This upright shaft takes a mixer's whole drive: motor pulley stage in at the top, spiral and bowl out. Heights are from the floor of the lower pulley's bore, in mm.

- Lower pulley: 25 bore, 50 deep, held by an M8 end bolt and driven by an M8 set screw at 5. Belts pull 5.2 kN at 30.
- Bearings, 25 bore, 18 wide: from 62.75 and from 581.
- Collar, 25 bore, 556 to 572, with an 8 mm cross pin at its middle.
- Sprocket, 25 bore, 608 to 644, key 8 × 7 × 32. The chain pulls 1.4 kN forward.
- Large pulley, 25 bore, 644 to 704, key 8 × 7 × 50. Its belts pull about 1 kN rearward.

An M8 bolt and washer on top must clamp pulley, sprocket, rings and bearing down to the collar. Torque is 65 Nm, at up to 188 rpm. 300 a year.

Bending at the lower bearing governs. The belts pull 42 mm from its centre, so 5,200 × 41.75 / 1,534 gives about 140 MPa, reversing every turn. The bearings fix the diameter at 25 mm, so strength has to come from the steel: 42CrMo4.

I keep the shaft plain, without a step. It is ground to 24.98 mm so that everything slides on, with two 18 mm bands at 25.01 mm where the bearings are pressed. The cross-pinned collar does the work of a shoulder, which would need thicker bar turned down over most of its length.

The shaft is 700 mm long and ends 4 mm below the pulley's top, so the end washer clamps the stack and not the shaft. Two round-ended key seats, 4 mm deep, match the keys. At the bottom a flat, 1.5 mm deep, takes the set screw. Both ends are tapped M8, 19 mm deep. Blackening hardly changes the ground sizes.

CAD program (OpenSCAD, mm):

```openscad
// Central shaft.

$fn = 96;

PLATE = 8;
DECK_Z = 309;
HEAD_Z = 739;
UNDER_DECK = DECK_Z - PLATE;
BORE = 25;
BEARING_W = 18;
FLOAT = 2.5;  // the central shaft's lower bearing floats by this; a ring fills it at the upper one
SEAT = BORE + 0.01;
SLIP = BORE - 0.02;
HOUSING_SPAN = 100;
RING_L = PLATE + 1;
HOUSING_SEAT = HOUSING_SPAN - RING_L;
// DIN 6885 A
KEY_W = 8;
KEY_H = 7;
KEY_FLOOR = 8.5;
SHORT_KEY = 32;
LONG_KEY = 50;
END_THREAD = 19;
RAIL_Z = 230;
RIM_W = 40;
PULLEY_L = 60;
PINION_BORE = 50;
PINION_SCREW_Z = 45;
SPROCKET_L = 36;
SPROCKET_Z = HEAD_Z + RING_L;
PULLEY_LOW = UNDER_DECK - HOUSING_SEAT - PULLEY_L;
PINION_TOP = PULLEY_LOW + RIM_W;
CENTRAL_Z = PINION_TOP - PINION_BORE;
CENTRAL_L = 700;  // it ends inside the large pulley's hub
CENTRAL_KEYS = [
    [SPROCKET_Z + SPROCKET_L / 2 - CENTRAL_Z, SHORT_KEY],
    [CENTRAL_L - 3 - LONG_KEY / 2, LONG_KEY]
];
CENTRAL_SEATS = [
    RAIL_Z - PLATE - FLOAT / 2 - BEARING_W - CENTRAL_Z,
    HEAD_Z - BEARING_W - CENTRAL_Z
];
SET_COLLAR_W = 16;
SET_COLLAR_PIN = 8;
FLAT_W = 12;
FLAT_DEPTH = 1.5;
SET_COLLAR_Z = HEAD_Z - BEARING_W - RING_L - SET_COLLAR_W;
FLAT_Z = PINION_BORE - PINION_SCREW_Z;
CENTRAL_PIN_Z = SET_COLLAR_Z + SET_COLLAR_W / 2 - CENTRAL_Z;
EPS = 0.01;

module key_seat(z, length) {
    translate([KEY_FLOOR, 0, z])
        rotate([0, 90, 0])
            linear_extrude(KEY_H)
                hull()
                    for (side = [-1, 1])
                        translate([side * (length - KEY_W) / 2, 0])
                            circle(d = KEY_W);
}

// M8 in an end face, with the drill's depth and point.
module end_thread(z, way) {
    deep = END_THREAD + 5;
    rotate_extrude()
        polygon([
            [0, z - way * EPS],
            [4, z - way * EPS],
            [4, z + way * END_THREAD],
            [3.4, z + way * END_THREAD],
            [3.4, z + way * deep],
            [0, z + way * (deep + 2)]
        ]);
}

module shaft() {
    cylinder(d = SLIP, h = CENTRAL_L);
    for (z = CENTRAL_SEATS)
        translate([0, 0, z])
            cylinder(d = SEAT, h = BEARING_W);
}

module flat() {
    translate([BORE / 2 - FLAT_DEPTH, -BORE, FLAT_Z - FLAT_W / 2])
        cube([BORE, 2 * BORE, FLAT_W]);
}

module pin_hole() {
    translate([0, 0, CENTRAL_PIN_Z])
        rotate([0, 90, 0])
            cylinder(d = SET_COLLAR_PIN, h = 2 * BORE, center = true);
}

difference() {
    shaft();
    for (key = CENTRAL_KEYS)
        key_seat(key[0], key[1]);
    flat();
    pin_hole();
    end_thread(0, 1);
    end_thread(CENTRAL_L, -1);
}
```
